Inside a pipette's grip a shaft passes the setting of a dial down to a dose cam. The dial's stem slides on it at every press. Heights are from the top of the fixed shelf that carries it.

- Shelf: 2.2 mm thick, with a 4.4 mm round hole in which the shaft turns. Below it 7 mm is free.
- Cam: from 0 to 4.8 mm on the axis, with a recess underneath 7.6 mm across and 0.8 mm high. It must turn with the shaft.
- Stem: its 8 mm deep socket starts at 33.3 mm at rest and moves 8.5 mm down. Above the socket is a 6.6 mm bore.
- Both sockets will be cut to the shaft's section, with clearance. They must fit in one angular position only.
- A coil spring, 6.9 mm inside, surrounds the shaft.
- Torque 0.3 N·m, when the dial is forced while the cam is blocked. The shaft must not drop through the shelf.
- 10,000 a year.

The stem must slide while it turns the shaft, so a square does both jobs, and square bar can be bought. At 4.5 mm its diagonal is 6.36 mm, which passes the 6.6 mm bore and the spring. Torsion is small: 300 N·mm / (0.208 × 4.5³) is about 16 MPa. I take 303 stainless because it turns easily and does not rust.

One corner is milled off by 1.4 mm along the bar, so cam and stem go on in a single position.

The lower end is turned to 4.2 mm for the shelf's hole. Just above the shelf is a groove, 3.2 mm in diameter, for a standard 0.6 mm E-clip. The clip rests on the shelf and fits in the cam's recess.

The shaft is 52 mm long and ends 48.3 mm above the shelf. The resting socket ends at 41.3 mm, so it is always fully engaged. A 45° cone on the upper end leads the stem on.

CAD program (FreeCAD, mm):

```python
"""Square shaft, upright. Z = 0 is its lower end, 3.7 mm below the top of the shelf; SHELF_TOP and SHAFT_Z count from the grip's foot."""

import FreeCAD as App
import Part
from FreeCAD import Vector

SHELF_TOP = 98.7
SQUARE, KEY_CORNER, JOURNAL_R, SHAFT_Z, SHAFT_LENGTH = 4.5, 1.4, 2.1, 95, 52
CLIP_GROOVE_D, CLIP_THICK, CLIP_GROOVE_WIDTH = 3.2, 0.6, 0.65
JOURNAL_LENGTH = SHELF_TOP - SHAFT_Z + CLIP_THICK - CLIP_GROOVE_WIDTH


def keyed_square(size):
    """The shaft's section; its one cut corner keeps dial and dose cam in phase."""
    h = size / 2
    points = [(-h, -h), (h, -h), (h, h - KEY_CORNER), (h - KEY_CORNER, h), (-h, h), (-h, -h)]
    return Part.Face(Part.makePolygon([Vector(x, y, 0) for x, y in points]))


bar = keyed_square(SQUARE).extrude(Vector(0, 0, SHAFT_LENGTH))

low, high, root = JOURNAL_LENGTH, JOURNAL_LENGTH + CLIP_GROOVE_WIDTH, CLIP_GROOVE_D / 2  # groove for a DIN 6799 clip
profile = [(0, 0), (JOURNAL_R - 0.3, 0), (JOURNAL_R, 0.3), (JOURNAL_R, low), (root, low), (root, high), (SQUARE, high),
           (SQUARE, SHAFT_LENGTH - 2.5), (2, SHAFT_LENGTH), (0, SHAFT_LENGTH), (0, 0)]
turned = Part.Face(Part.makePolygon([Vector(r, 0, z) for r, z in profile])).revolve(Vector(0, 0, 0), Vector(0, 0, 1), 360)

result = bar.common(turned)
Part.show(result)
```
